- Hooks a flat steel tie into a frame clamp. Twelve of these carry a transformer's coil pressure and lifting load past its core.
- Datum: the tie's outer face, which lies against the clamp.
- Tie: 8 mm thick, with a 25 mm hole. Its back must stay flat, because insulation is glued there.
- Clamp: 6 mm wall with a 32 mm hole. It slides on sideways over three pins at once.
- Load: up to 16 kN across the pin, always in one direction.
- Room: coils are lowered past the upper pins before the clamps go on. Their bore has a radius of 82 mm, centred up to 73 mm behind the datum.
- 3,600 a year.

The pin must fill the clamp's wall, yet let a coil pass. I turn it from S355 bar, weld it into the tie and have both zinc plated together.

- **Head:** 30 mm in diameter and 7 mm long. It spans the 6 mm wall, and its 1 mm lead-in chamfer lies just beyond. The head's edge then passes 81.2 mm from the bore's centre, inside the 82 mm radius. At 8 mm long it would reach 82.2 mm and catch the coil.
- **Play:** 2 mm in the clamp's hole lets three pins enter together.
- **Bearing:** 16,000 / (30 × 6) = 89 MPa on the wall.
- **Spigot:** 24.8 mm in diameter and 8 mm long, as deep as the tie. The shoulder above it sets how far the head stands out. Shear there is 16,000 / 483 = 33 MPa.
- **Weld:** a 4 mm bevel on the spigot's end makes a groove for welding from the back. The bead is then ground flush for the insulation.

The model, in OpenSCAD:

```openscad
// Tie pin. Its spigot's back end stands on z = 0; the datum, the tie's outer face, is at z = TIE_T.

$fn = 96;

TIE_T = 8;
TIE_PIN_D = 30;
TIE_PIN_OUT = 7;
TIE_PIN_SEAT = 25;
// welded pins in their seats
SPIGOT_PLAY = 0.2;
WELD_BEVEL = 4;
LEAD_IN = 1;

d = TIE_PIN_D;
length = TIE_PIN_OUT;
seat_d = TIE_PIN_SEAT;
seat_l = TIE_T;
bevel = WELD_BEVEL;
lead = LEAD_IN;

module tie_pin() {
    seat_r = (seat_d - SPIGOT_PLAY) / 2;

    rotate_extrude()
        polygon([
            [0, 0],
            [seat_r - bevel, 0],
            [seat_r, bevel],
            [seat_r, seat_l],
            [d / 2, seat_l],
            [d / 2, seat_l + length - lead],
            [d / 2 - lead, seat_l + length],
            [0, seat_l + length]
        ]);
}

tie_pin();
```
